In a 3 m sheet shear one upright plate lifts the lower blade and, going down, pulls a clamping beam shut. x is from its middle, depth from its top edge.

- Blade: 3,100 x 50 x 10 mm, flush with top edge and rear face; 25 M8 screws at 125 mm pitch. Hardening may lengthen it by 0.1%.
- The fixed blade passes 0.07 mm behind it, down to depth 84.
- Lift cylinders: 20 mm pins at x = ±1,088, depth 172; fork slots reach 28 mm below the pins; 13.5 kN pull each.
- Links at x = ±1,750 hold back 15 kN each, through boxes on the plate's ends at ±1,703.
- Legs hang from the ends, inner faces at ±1,663, with a shelf at depth 141.
- Bronze liners, 40 x 250 x 6 mm, on both faces at ±1,615, depth 132, with 7 mm felts at their ends. Two M6 screws hold each liner, 95 mm above and below its middle and 8 mm off its centre line, toward -x in front and +x behind; grease passes through its middle. Slideways 30.04 mm apart; play 0.02 mm a side.
- M16 adjusting stud at x = 0, depth 63.
- 100 a year.

Blade, slides, cylinders and links all meet here, so I use one 20 mm plate of S355, laser-cut. Seats and pin bores are machined after the carrier is welded, because welding would pull them out of line.

The plate is 194 mm deep, which puts its edge 22 mm below the pins, inside the forks' 28 mm. At the pin bores, closing the clamp bends it with 15 kN x 662 mm / 72,000 mm³ = 138 MPa, with blade seat and bore deducted.

At each slide a shoe reaches down to depth 267, to hold liner and felts. The liner seats are 1 mm deep on both faces; the 18 mm left between them gives the play asked for.

The blade's seat is 12 mm longer than the blade at each end, for its growth and the 10 mm corner radius. Below it the rear face is relieved by 1 mm down to depth 90, so that the fixed blade passes freely.

CAD program (OpenSCAD, mm):

```openscad
// Carrier plate. From the middle of its top edge, on the front face.

$fn = 96;
eps = 0.01;

SIDES = [-1, 1];
STAND_X = 1615;
STAND_W = 50;
STAND_IN = STAND_X - STAND_W / 2;
STAND_OUT = STAND_X + STAND_W / 2;
BLADE_L = 3100;
BLADE_H = 50;
BLADE_T = 10;
BLADE_XS = [for (k = [-12:12]) 125 * k];
LOWER_SEAT_HALF = BLADE_L / 2 + 12;
SEAT_R = 10;
CARRIER_T = 20;
CARRIER_LOW = 633;
TABLE_Z = 827;
EAR_LOW = 686;
SHOE_LOW = 560;
CARRIER_RELIEF = 1;  // where the upper blade passes the carrier's plate
CARRIER_RELIEF_H = 90;
BOW_STUD_Z = 764;
LEG_IN = 1663;
LEG_T = 40;
LEG_OUT = LEG_IN + LEG_T;
LINER_SEAT = 1;
LINER_Z = 695;
LINER_HOLES = [-95, 95];
LINER_STAGGER = 8;  // front and rear screws miss each other
GREASE_D = 4;
CUT_RISE = 114;  // from the clamping beam just open to the top of the stroke
STROKE = 150;
SHUT = 507;
PIN_D = 20;
LIFT_X = 1088;
LIFT_LOW = 112;
LIFT_HIGH = LIFT_LOW + SHUT + STROKE - CUT_RISE;

function xy(p) = [p[0], p[1]];
function unit(v) = v / norm(v);

// The points of an outline with square corners; a third number rounds that corner.
function outline(points) = let (n = len(points)) [
    for (k = [0:n - 1])
        let (
            corner = xy(points[k]),
            r = points[k][2],
            back = unit(xy(points[(k + n - 1) % n]) - corner),
            on = unit(xy(points[(k + 1) % n]) - corner)
        )
        each r == 0 ? [corner]
            : [for (a = [0:3.75:90]) corner + r * (1 - sin(a)) * back + r * (1 - cos(a)) * on]
];

function rect(u0, u1, v0, v1, r = 0) =
    outline([[u0, v0, r], [u1, v0, r], [u1, v1, r], [u0, v1, r]]);

// Extrudes an outline drawn in (x, z) along y.
module prism(points, start, end) {
    translate([0, end, 0])
        rotate([90, 0, 0])
            linear_extrude(height = end - start)
                polygon(points);
}

// Holes through the plate at the places (x, z).
module drill(places, d) {
    for (place = places)
        translate([place[0], -eps, place[1]])
            rotate([-90, 0, 0])
                cylinder(d = d, h = CARRIER_T + 2 * eps);
}

end = [
    [STAND_IN, CARRIER_LOW - TABLE_Z, 6],
    [STAND_IN, SHOE_LOW - TABLE_Z, 3],
    [STAND_OUT, SHOE_LOW - TABLE_Z, 3],
    [STAND_OUT, EAR_LOW - TABLE_Z, 6],
    [LEG_OUT, EAR_LOW - TABLE_Z, 0],
    [LEG_OUT, 0, 0]
];
other_end = [for (k = [len(end) - 1:-1:0]) [-end[k][0], end[k][1], end[k][2]]];

difference() {
    prism(outline(concat(end, other_end)), 0, CARRIER_T);

    // blade seat
    prism(rect(-LOWER_SEAT_HALF, LOWER_SEAT_HALF, -BLADE_H, 20, SEAT_R),
        CARRIER_T - BLADE_T, CARRIER_T + eps);
    prism(rect(-LOWER_SEAT_HALF, LOWER_SEAT_HALF, -CARRIER_RELIEF_H, 20, SEAT_R),
        CARRIER_T - CARRIER_RELIEF, CARRIER_T + eps);

    // liner seats in both faces, and a way for the grease from one to the other
    for (s = SIDES) {
        for (y = [-eps, CARRIER_T - LINER_SEAT])
            translate([s * STAND_X - STAND_W / 2, y, SHOE_LOW - TABLE_Z - eps])
                cube([STAND_W, LINER_SEAT + eps, TABLE_Z - SHOE_LOW + 2 * eps]);
        drill([[s * STAND_X, LINER_Z - TABLE_Z]], GREASE_D);
    }

    drill([for (x = BLADE_XS) [x, -BLADE_H / 2]], 8);
    drill([for (s = SIDES) [s * LIFT_X, LIFT_HIGH - TABLE_Z]], PIN_D);
    drill([for (s = SIDES, k = SIDES, z = LINER_HOLES)
        [s * STAND_X + k * LINER_STAGGER, LINER_Z + z - TABLE_Z]], 6);
    drill([[0, BOW_STUD_Z - TABLE_Z]], 16);
}
```
